A valve body has a G3/8 bypass port on each side. The hose uses one, and this part closes the other. Customers may swap them, so it must come out and go back with a spanner.

- Port, measured inward from its face: plain mouth 17 mm across and 2.5 mm deep, then G3/8 thread (16.66 mm major diameter, pitch 1.337 mm) to 15.2 mm.
- The port's face is flat to 23 mm across.
- Seal on that face: bonded ring, 17.35 mm bore, 22.7 mm outside, 1.25 mm thick. Its steel part starts at 19.25 mm. The plug must centre it.
- Worst load: a blocked bypass hose at the 300 bar proof pressure, which puts 8.7 kN on the plug.
- Water to 75 °C.
- Quantity: 20,000 a year.

The seal needs a flat head above it and a round shank through it. Both come from one turning in C360 brass, made from 22 mm hexagon bar.

The head is 7 mm thick. Its flats stop just inside the seal's 22.7 mm edge, yet it still covers most of the steel ring.

The shank is 13 mm long. Its first 2 mm under the head stay plain at 16.66 mm, which centres the 17.35 mm seal. Without the tip's chamfer, about 8.3 mm of thread engages. Taking half the thread's length as solid metal, 8.7 kN gives about 42 MPa of shear. The tip stays clear of the end of the port's thread, so the head always tightens on the seal.

CAD program (CadQuery, mm):

```python
"""Large plug."""

import math
import cadquery as cq

TAN30 = math.tan(math.radians(30))
THREAD_D, PITCH = 16.66, 1.337  # ISO 228 G3/8
START = 0.7  # a thread's chamfer, in pitches
AF = 22
HEAD = 7
SHANK = 13


def hexagon_envelope(af, height):
    """The 30 degree chamfers of a hexagon; the one on the bearing side only takes the corners off."""
    bearing, top, corner = 0.53 * af, 0.47 * af, 0.6 * af
    return [(bearing, 0), (corner, (corner - bearing) * TAN30), (corner, height - (corner - top) * TAN30), (top, height)]


def hexagon(af, height):
    envelope = (
        cq.Workplane("XZ")
        .polyline([(0, 0), *hexagon_envelope(af, height), (0, height)])
        .close()
        .revolve(360, (0, 0, 0), (0, 1, 0))
    )
    return cq.Workplane("XY").polygon(6, af / math.cos(math.radians(30))).extrude(height).intersect(envelope)


shank = (
    cq.Workplane("XY")
    .circle(THREAD_D / 2)
    .extrude(-SHANK)
    .faces("<Z")
    .edges()
    .chamfer(START * PITCH)
)

result = hexagon(AF, HEAD).union(shank)
```
